We need the large pulley of a 1.75:1 belt stage, driven from a 16-tooth pulley by a 3GT belt 15 mm wide; 1,000 a year. It sits on a countershaft, carries 2.1 N m at peak and runs at up to 400 rpm. Datum: the shoulder formed by the shaft's gear teeth. The shaft seat behind it is 10.03 in diameter, 12.5 long and knurled next to the shoulder. A fixed sheet with a 17 mm hole stands 0.5 to 1.3 behind the shoulder. The belt runs from 4.5 to 19.5. A bearing boss, 17 in diameter, surrounds the shaft from 13.5 on, and the cover's floor lies at 21. A wall passes 14.8 from the axis. The small pulley has flanges to guide the belt, and this pulley has to slide endways into the slack loop.

The ratio fixes 28 teeth. Ready-made 3GT pulley bar already has the grooves, so the piece is sawn off, turned and reamed while held on its teeth, then anodised. The bar is 6061-T6.

The toothed part is 16 mm long, 1 mm more than the belt. It has no flanges: the small pulley guides the belt, and a flange at the rear would stop this one sliding into the loop. In front, a 16 mm hub, 4 long, passes through the sheet with 0.5 mm clearance and stops on the gear's shoulder.

The 10 mm bore presses onto the seat over 12.5 mm, where the knurl takes the torque. Behind it an 18.5 mm recess swallows the bearing boss with 0.75 mm all round, so bearing and belt share the same length of shaft. About 2.6 mm of metal remains under the tooth grooves.

The model, in CadQuery:

```python
"""Counter pulley. Its hub stops on the shaft's gear teeth and turns clear of the fixed sheet; its recess takes the cover's bearing boss.

The shoulder of the gear teeth is z = 0, and the rear lies toward -Z. Names that end in _X are stations along the
drive from its housing's front face, where the shoulder is at -36.5.
"""

import math
import cadquery as cq

EDGE, LEAD = 0.5, 0.3  # outside bevels; lead-in of small seats
DEPTH = 50
MAIN = (45, 58, 7)  # bearing 6809: bore, outside, width
SPACER_L = 4
BEARINGS_X = -2 * MAIN[2] - SPACER_L
RETAINER_T = 7
COUNTER_TEETH = 28
BELT_PITCH = 3
BELT_W = 15
CORD = 0.38
GT_HEIGHT, GT_CROWN_R, GT_FLANK_R, GT_TIP_R, GT_PLAY = 1.14, 0.85, 1.52, 0.25, 0.02  # tooth and groove of the 3GT profile


def pitch_r(teeth):
    return BELT_PITCH * teeth / math.tau


def pulley_d(teeth):
    return round(2 * (pitch_r(teeth) - CORD), 2)


RETAINER_X = BEARINGS_X - RETAINER_T
PINION_X = RETAINER_X - 0.5
PINION_FACE = 11
STUB_D = 10
PULLEY_X, PULLEY_FACE = -40.5, BELT_W + 1
COUNTER_X = PINION_X - PINION_FACE
COUNTER_HUB_D = 16
COUNTER_RECESS_X = 1 - DEPTH
COUNTER_RECESS_D = 18.5


def turned(outside, inside):
    """Revolves a section. Both lists are (diameter, z) from front to rear."""
    points = [(d / 2, z) for d, z in [*outside, *inside[::-1]]]
    return cq.Workplane("XZ").polyline(points).close().revolve(360, (0, 0), (0, 1))


def rod(d, length, lead=LEAD, z=0):
    return [(d - 2 * lead, z), (d, z - lead), (d, z - length + lead), (d - 2 * lead, z - length)]


def hole(d, length, lead=LEAD, z=0):
    return [(d + 2 * lead, z), (d, z - lead), (d, z - length + lead), (d + 2 * lead, z - length)]


def gt_tooth(length, play=0.0):
    """A 3GT tooth that points along -X from the belt's land at x = 0: a crown and two flanks, each an arc."""
    sunk = GT_HEIGHT - GT_CROWN_R
    aside = math.sqrt((GT_FLANK_R - GT_CROWN_R)**2 - sunk**2)
    scale = (GT_FLANK_R + play) / (GT_FLANK_R - GT_CROWN_R)
    x, y = -sunk * scale, aside * (scale - 1)  # where crown and flank meet
    half = GT_FLANK_R + play - aside
    turn = math.atan2(sunk, aside) / 2
    mid_x = -(GT_FLANK_R + play) * math.sin(turn)  # middle of the flank
    mid_y = (GT_FLANK_R + play) * math.cos(turn) - aside
    return (
        cq.Workplane("XY")
        .moveTo(CORD, half)
        .lineTo(0, half)
        .threePointArc((mid_x, mid_y), (x, y))
        .threePointArc((-GT_HEIGHT - play, 0), (x, -y))
        .threePointArc((mid_x, -mid_y), (0, -half))
        .lineTo(CORD, -half)
        .close()
        .extrude(-length)
    )


def pulley_bar(teeth, length):
    """3GT pulley bar; the first groove lies on +X."""
    r = pulley_d(teeth) / 2
    tooth = gt_tooth(length, GT_PLAY).val()
    grooves = cq.Workplane("XY").polarArray(r, 0, 360, teeth).eachpoint(lambda loc: tooth.moved(loc))
    return (
        cq.Workplane("XY")
        .circle(r)
        .extrude(-length)
        .cut(grooves)
        .edges("|Z")
        .filter(lambda e: math.hypot(e.Center().x, e.Center().y) > r - 0.01)
        .fillet(GT_TIP_R)
    )


COUNTER_HUB_L, COUNTER_BORE_L = COUNTER_X - PULLEY_X, COUNTER_X - COUNTER_RECESS_X
COUNTER_L = COUNTER_HUB_L + PULLEY_FACE
COUNTER_PULLEY = ([*rod(COUNTER_HUB_D, COUNTER_HUB_L)[:2], (COUNTER_HUB_D, -COUNTER_HUB_L), *rod(pulley_d(COUNTER_TEETH) + 0.2, PULLEY_FACE, EDGE, -COUNTER_HUB_L)],
                  [*hole(STUB_D, COUNTER_BORE_L)[:2], (STUB_D, -COUNTER_BORE_L), (COUNTER_RECESS_D, -COUNTER_BORE_L), *hole(COUNTER_RECESS_D, COUNTER_L)[2:]])

result = turned(*COUNTER_PULLEY).intersect(pulley_bar(COUNTER_TEETH, COUNTER_L))
```
